One underwater lamp is fixed inside a vehicle's 20 mm polypropylene side plate and is turned to aim it before its screw is tightened; the plastic needs a hard, flat face there that does not creep under the clamping. The plate has two tapped M5 holes 62 mm apart on an upright line, and, from the point midway between them, the lamp's M6 screw comes through 19 mm aft and 4 mm up, into a metal clamp whose foot is 14 x 33 mm. The lamp weighs about 1.4 kg in air with its axis 38 mm off the face, and a rolling boat can double that load; the piece lies in seawater, and 12 are needed a year.

The piece spreads a screw's clamping over soft plastic and gives the lamp something firm to turn on. A flat blank does that, so it is cut by laser from 4 mm 5052 sheet and anodised. It needs no bend and no tool.

The body is a disc 60 mm across. The lamp's 6.6 mm hole lies off its centre, so most of the clamp's foot stands on metal. Two ears, 16 mm wide, carry the 5.5 mm holes for the M5 screws at 31 mm above and below the centre.

The load is small: 28 N at 38 mm is about 1.1 N m. The wide disc presses it into the polypropylene gently. Because the two outer screws hold the piece by itself, the lamp's screw can be slackened and the lamp aimed again without the foot moving.

CAD program (CadQuery, mm):

```python
"""Lamp foot."""

import cadquery as cq

PORT_LAMP = (-339, 485, 10, 73)
LAMP_FOOT_AT, LAMP_FOOT_D, LAMP_FOOT_T, LAMP_FOOT_SCREWS = (-358, 481), 60, 4, (-31, 31)
LAMP_FOOT_HOLES = [(0, s, 5.5) for s in LAMP_FOOT_SCREWS] + [(PORT_LAMP[0] - LAMP_FOOT_AT[0], PORT_LAMP[1] - LAMP_FOOT_AT[1], 6.6)]

foot = (
    cq.Workplane("XY")
    .circle(LAMP_FOOT_D / 2)
    .extrude(LAMP_FOOT_T)
    .union(cq.Workplane("XY").slot2D(2 * LAMP_FOOT_SCREWS[1] + 16, 16, 90).extrude(LAMP_FOOT_T))
)
for x, y, d in LAMP_FOOT_HOLES:
    foot = foot.cut(cq.Workplane("XY").moveTo(x, y).circle(d / 2).extrude(LAMP_FOOT_T))

result = foot
```
